Two of these screws push a microscope's condenser sideways against a spring plunger, to centre it on the light. The three lie 120 degrees apart in one level plane. Radii are from the condenser's axis when it is centred.
- Fork round the condenser: from 19.6 to 26 mm, with a radial M3 thread right through.
- Condenser: a cone of 17.46 mm radius at the plane, which widens upward by 1.5 mm in 5.5 mm. The screws must also draw it up against the fork.
- Adjustment: 1.1 mm each way, by fingers.
- Plunger: 5 to 15 N, hence the same on each screw.
- Room outside the fork: 3.8 mm above the plane, where the stage comes down to the fork's top, and 39.5 mm from the axis at any setting.
- Wiped with 70% ethanol.
- 4,000 a year.

Each screw has to reach a cone inside the fork and still offer a grip outside it. I turn it from brass C360, which threads and knurls cleanly, and blacken it.

The flat tip meets the cone with its upper edge, at a radius of 17.8 mm. Because the cone widens upward, a 15 N push also lifts, without friction by 15 x 1.5 / 5.5 = 4 N at each screw. Dry brass on aluminium can reach a friction coefficient of 1.5 / 5.5 = 0.27, at which nothing of this is left, so both screws' tips and the plunger's must be greased. At a coefficient of 0.15, 15 x tan(15.3° - 8.5°) = 1.8 N then remains at each screw. The plunger's weakest push, 5 N, leaves 5 x tan(15.3° - 8.5°) = 0.6 N at each, and the 1.2 N of both screws is still enough to seat a condenser of under 100 g, which weighs less than 1 N.

The 3 mm shank is 10 mm long, so 1.8 mm of it stands outside the fork when centred. The thicker neck therefore doesn't meet the fork within the 1.1 mm of adjustment. One turn moves the tip 0.5 mm.

A 4 mm neck leads to a knurled grip, 7 mm across and 6 mm long. Its 3.5 mm radius stays under the 3.8 mm limit. Backed off fully, it ends at 37.3 + 1.1 = 38.4 mm. A slot in the end takes a screwdriver.

The model, in FreeCAD:

```python
"""Centring screw, with its tip at z = 0 and z pointing away from the condenser."""

import FreeCAD as App
import Part
from FreeCAD import Vector

CENTRING_HEAD = (13.5, 19.5)

a, b = CENTRING_HEAD
edge = 0.25

# Outline of (diameter, z), with its square outside edges broken
outline = [
    (0, 0),
    (3 - 2 * edge, 0),
    (3, edge),
    (3, 10),
    (4, 11),
    (4, a),
    (7 - 2 * edge, a),
    (7, a + edge),
    (7, b - edge),
    (7 - 2 * edge, b),
    (0, b),
]
points = [Vector(d / 2, 0, z) for d, z in outline]
profile = Part.Face(Part.makePolygon(points + points[:1]))
blank = profile.revolve(Vector(0, 0, 0), Vector(0, 0, 1), 360)

slot = Part.makeBox(40, 1, 1.8, Vector(-20, -0.5, b - 0.8))

result = blank.cut(slot)
Part.show(result)
```
